This fitting ends the right wing stub of a foam aircraft; the removable wing locks to it. x runs outwards from the centreline, y aft, z up.

The stub ends at x 120 in an aerofoil of chord 295 from y 309, 42 thick, with its underside near z 122. The wing's rim meets ours at x 135.
- Carbon sleeves: 14 mm at y 379, z 144; 12 mm at y 524, z 133.
- Connector: flange back at x 127.35, screws 47.04 apart along y about y 428, z 143; rear body 41.3 x 10.7.
- Two sprung hooks on the wing, y 356 and 498: eyes 7.6 wide in heads 11 wide and 0.4 thick, 7.1 below the upper skin, caught at x 120, pressed 1.4 down by buttons at x 126. Pull: 80 N each.
- Three steel plates, inner faces at x 126.5, leaving upwards at y 319, 389 and 552, 10 wide. The first has a 5.3 hole at z 137.5 and pulls 280 N up; the others ring the sleeves.

Sun and rain; 2,000 yearly.

So many seats in one thin closure call for an injection moulding. I choose ASA because the rim stays in the sun.

The body is a tray with 1.5 mm walls, 15 mm deep, glued to the stub by its floor. Sleeve bosses have 1.7 mm walls and bores 0.05 mm over the tubes at the back, which widen to 0.19 mm over them at the mouth. Two more bosses carry the connector's flange, with a window between them for its rear body and leads.

At each hook the floor has a window with a tooth 7 mm wide. Its back is square, so a pull can't lift the eye, and its front is a ramp, so the wing snaps on. The window's lower edge stops the hook when the button is pressed. The rim is notched for the buttons.

Three raised steps bring the steel plates to x 126.5, and the rim is cut where they leave. The front plate hangs on a hollow peg of 5.2 mm. Its 17.5 mm² sees 16 MPa in shear at 280 N, before the glued face takes its share.

The part in CadQuery (millimetres):

```python
"""Right stub fitting. Here x runs to the left wing tip, so the part lies at x -120 to -135: the brief's x with its sign turned."""

import math
import cadquery as cq

DRAFT, CORE_DRAFT = 1.0, 0.6  # degrees, on moulded walls and in cored holes
WALL = 1.5  # injection mouldings
EDGE = 3.0  # trailing edges of foam
CAMBERED = [(0, 0.3, 0.3), (0.004, 0.39, 0.22), (0.0125, 0.466, 0.165), (0.025, 0.556, 0.126), (0.05, 0.675, 0.08), (0.1, 0.82, 0.036), (0.15, 0.913, 0.013), (0.2, 0.965, 0.002),
            (0.3, 1, 0), (0.4, 0.974, 0), (0.5, 0.9, 0), (0.6, 0.782, 0), (0.7, 0.628, 0), (0.8, 0.446, 0), (0.9, 0.235, 0), (1, 0, 0)]
LEADING = 309
CHORD = 295
UNDERSIDE = 122
THICK = 42
STUB_END, WING_JOINT, WING_ROOT = 120, 135, 143
INCIDENCE = 0.02  # fall of the underside toward the trailing edge
MAIN_SLEEVE = (14, 12, 260)
REAR_SLEEVE = (12, 10, 260)
MAIN_AT = (LEADING + 70, 144)
REAR_AT = (LEADING + 215, 133)
BALANCE_Y = LEADING + 80
WING_LATCHES = (356, 498)
LATCH_DEPTH = 2.5
HOOK_THICK = 0.4
HOOK_LEG = 4.6
HOOK_BUTTON = 6
TOOTH_LONG = 2.6
TOOTH_WIDE = 7
TOOTH_CATCH = 0.8
HOOK_HEAD = 11
HOOK_TRAVEL = 1.4
WING_PLUG_AT = (428, 143)
PLUG_MATED = 8.3
WING_PLUG = (53, 47.04, 39, 41.3)
REAR_SHELL_SIZE = (10.7, 4)
PLUG_FLOAT = 0.5
FRONT_EYE = (319, 154.5)
BALANCE_EYE = (BALANCE_Y, 167.7)
REAR_EYE = (552, 141.6)
EYE_WIDE = 10
EYE_X = 126.5
EYE_STEPS = [(300, 334), (364, 397), (512, 560)]
EYE_NOTCH = 16
HOOK_PEG = 5.2
HOOK_PEG_AT = (FRONT_EYE[0], 137.5)
PILOT = 1.7
PILOT_DEEP = 6.2

X = cq.Vector(1, 0, 0)


def between(rows, at):
    """The row at a station, on curves that pass through the given rows and never overshoot them."""
    steps = [b[0] - a[0] for a, b in zip(rows, rows[1:])]
    rates = [[(v - u) / h for u, v in zip(a, b)] for a, b, h in zip(rows, rows[1:], steps)]
    slopes = [rates[0], *([2 * p * q / (p + q) if p * q > 0 else 0 for p, q in zip(a, b)] for a, b in zip(rates, rates[1:])), rates[-1]]
    k = min(max(sum(row[0] <= at for row in rows) - 1, 0), len(steps) - 1)
    t, h = (at - rows[k][0]) / steps[k], steps[k]
    return tuple((1 + 2 * t) * (1 - t) ** 2 * a + t * (1 - t) ** 2 * h * p + t * t * (3 - 2 * t) * b + t * t * (t - 1) * h * q
                 for a, b, p, q in zip(rows[k], rows[k + 1], slopes[k], slopes[k + 1]))


def lean(depth, angle=DRAFT):
    return abs(depth) * math.tan(math.radians(abs(angle)))


def root_skin(y):
    """Heights of the lower and the upper face of the wing's root."""
    share, base = (y - LEADING) / CHORD, UNDERSIDE - INCIDENCE * (y - MAIN_AT[0])
    _, upper, lower = between(CAMBERED, share)
    return base + THICK * lower, base + THICK * upper + EDGE * max(share - 0.3, 0) / 0.7


def wing_foil():
    """Points of an aerofoil, from the trailing edge over the top, round the nose and back."""
    stations = [LEADING + CHORD * row[0] for row in CAMBERED]
    return [(y, root_skin(y)[1]) for y in stations[::-1]] + [(y, root_skin(y)[0]) for y in stations[1:]]


def foil_steps():
    return [-math.sqrt(row[0]) for row in CAMBERED[::-1]] + [math.sqrt(row[0]) for row in CAMBERED[1:]]


def foil_wire(x, points):
    spots = [cq.Vector(x, y, z) for y, z in points]
    return cq.Wire.assembleEdges([cq.Edge.makeSpline(spots, parameters=foil_steps()), cq.Edge.makeLine(spots[-1], spots[0])])


def foil_loft(*ends):
    return cq.Solid.makeLoft([foil_wire(x, points) for x, points in ends], True)


def normals(points):
    ways = [cq.Vector(b[1] - a[1], a[0] - b[0], 0).normalized() for a, b in zip([points[0], *points], [*points[1:], points[-1]])]
    return [(way.x, way.y) for way in ways]


def inside_foil(points, inset, keep=0.98):
    """An aerofoil drawn in by a wall, and ended before its faces meet."""
    line = cq.Edge.makeSpline([cq.Vector(y, z, 0) for y, z in points], parameters=foil_steps())
    spots = [line.positionAt(step * math.sqrt(keep), mode="parameter") for step in foil_steps()]
    spots = [(p.x, p.y) for p in spots]
    return [(y - inset * ny, z - inset * nz) for (y, z), (ny, nz) in zip(spots, normals(spots))]


def drafted(x, front, rear, low, high, depth, draft=DRAFT):
    """A block that stands on a plane across x and narrows by its draft."""
    slip = math.copysign(lean(depth, draft), draft)
    return (
        cq.Workplane("YZ", origin=(x, (front + rear) / 2, (low + high) / 2))
        .rect(rear - front, high - low)
        .workplane(offset=depth)
        .rect(rear - front - 2 * slip, high - low - 2 * slip)
        .loft(ruled=True)
    )


def pin(start, way, diameter, length, draft=DRAFT):
    return cq.Solid.makeCone(diameter / 2, diameter / 2 - lean(length, draft), length, cq.Vector(start), way)


def bore(mouth, way, diameter, depth):
    """A cored hole that has its diameter at the bottom, and widens toward its mouth."""
    return pin(cq.Vector(mouth) - way * 0.2, way, diameter + 2 * lean(depth + 0.2, CORE_DRAFT), depth + 0.2, CORE_DRAFT)


def wing_latches():
    """Each latch's origin lies on the back of the floor that its hook catches behind; its x runs toward the module that comes off, its z to the button."""
    latches = []
    for y in WING_LATCHES:
        way = cq.Vector(0, root_skin(y - 1)[1] - root_skin(y + 1)[1], 2).normalized()
        origin = cq.Vector(STUB_END, y, root_skin(y)[1]) - way * LATCH_DEPTH
        latches.append(cq.Location(cq.Plane(origin, X, way)))
    return latches


def catch_window():
    """The hook's tip rests against its upper edge; the lower one is the stop of the release button."""
    low, high = -HOOK_LEG - HOOK_THICK - HOOK_TRAVEL, 0.03 - HOOK_LEG
    return cq.Workplane("XY").box(3, HOOK_HEAD + 1, high - low, centered=(False, True, False)).translate((-1, 0, low))


def catch_tooth():
    """Square behind, with a ramp toward the hook that comes in."""
    tip, root = -HOOK_LEG - TOOTH_CATCH, HOOK_THICK - HOOK_LEG
    return (
        cq.Workplane("XZ")
        .polyline([(0, tip), (0.7, tip), (TOOTH_LONG, root), (TOOTH_LONG, root + 0.6), (1, root + 2), (0, root + 2)])
        .close()
        .extrude(TOOTH_WIDE / 2, both=True)
    )


def button_notch():
    return drafted(HOOK_BUTTON - 2.8, -3.4, 3.4, -2, 12, 14, -3)


def plug_seat():
    """Two bosses that carry a D-sub flange; their pilot holes, and the window for its rear shell and leads."""
    _, pitch, _, rear = WING_PLUG
    y, z = WING_PLUG_AT
    back = (STUB_END + WING_ROOT - PLUG_MATED) / 2
    floor = (WING_ROOT - STUB_END - PLUG_MATED) / 2 - 1
    screws = (y - pitch / 2, y + pitch / 2)
    bosses = [pin((back - floor, at, z), X, 5, floor) for at in screws]
    pilots = [bore((back, at, z), X * -1, PILOT, PILOT_DEEP) for at in screws]
    outlines = [
        cq.Workplane("YZ", origin=(x, y, z)).rect(rear - 2, REAR_SHELL_SIZE[0] - 2).offset2D(1 + PLUG_FLOAT + slip).val()
        for x, slip in ((back - floor - 1.5, 0), (back + 0.5, lean(floor + 2, DRAFT / 2)))
    ]
    return bosses, [*pilots, cq.Solid.makeLoft(outlines, True)]


def make_left_stub_fitting():
    # Outside, room and mid-wall of an aerofoil tray whose floor is glued at the stub's end and whose rim ends at the joint
    points = wing_foil()
    slip = lean(WING_JOINT - STUB_END, DRAFT * 0.6)
    narrowed = [(y - slip * ny, z - slip * nz) for (y, z), (ny, nz) in zip(points, normals(points))]
    narrowed = [(y - slip * (y > points[0][0] - 1), z) for y, z in narrowed]
    outside = foil_loft((STUB_END, points), (WING_JOINT, narrowed))
    room = foil_loft((STUB_END + WALL, inside_foil(points, WALL + 0.1, 0.978)), (WING_JOINT + 1, inside_foil(points, WALL - 0.1, 0.98)))
    inside = foil_loft((STUB_END + 1, inside_foil(points, 0.8, 0.99)), (WING_JOINT, inside_foil(points, 0.8, 0.99)))
    behind = foil_loft((STUB_END - 1, inside_foil(points, WALL - 0.1)), (EYE_X, inside_foil(points, WALL + 0.2)))

    fitting = cq.Workplane(obj=outside).cut(room)
    fitting = fitting.union(drafted(STUB_END + 1, 465 - WALL / 2, 465 + WALL / 2, 60, 180, 6, DRAFT / 2).intersect(inside))

    for front, rear in EYE_STEPS:
        fitting = fitting.union(drafted(STUB_END + 1, front, rear, 60, 180, EYE_X - STUB_END - 1).intersect(inside))
        fitting = fitting.cut(drafted(STUB_END - 1, front + WALL, rear - WALL, 60, 180, EYE_X - WALL - STUB_END + 1).intersect(behind))

    for (diameter, _, _), spot in ((MAIN_SLEEVE, MAIN_AT), (REAR_SLEEVE, REAR_AT)):
        fitting = fitting.union(pin((EYE_X - 1, *spot), X * -1, diameter + 3.6, EYE_X - STUB_END - 1))
        fitting = fitting.cut(bore((EYE_X, *spot), X * -1, diameter + 0.05, EYE_X - STUB_END))

    bosses, holes = plug_seat()
    for boss in bosses:
        fitting = fitting.union(boss)
    for hole in holes:
        fitting = fitting.cut(hole)

    latches = wing_latches()
    for latch in latches:
        fitting = fitting.cut(catch_window().val().moved(latch)).cut(button_notch().val().moved(latch))

    for (y, z), deep in ((FRONT_EYE, EYE_NOTCH), (BALANCE_EYE, 9), (REAR_EYE, 9)):
        fitting = fitting.cut(drafted(EYE_X, y - EYE_WIDE / 2 - 0.3, y + EYE_WIDE / 2 + 0.3, z - deep, 180, 10, -DRAFT))

    for latch in latches:
        fitting = fitting.union(catch_tooth().val().moved(latch))

    fitting = fitting.union(pin((EYE_X - 1, *HOOK_PEG_AT), X, HOOK_PEG, WING_JOINT - EYE_X, DRAFT / 2))
    return fitting.cut(bore((EYE_X - WALL, *HOOK_PEG_AT), X, HOOK_PEG - 2 * WALL - 0.2, WING_JOINT - EYE_X - 1))


result = make_left_stub_fitting().mirror("YZ")
```
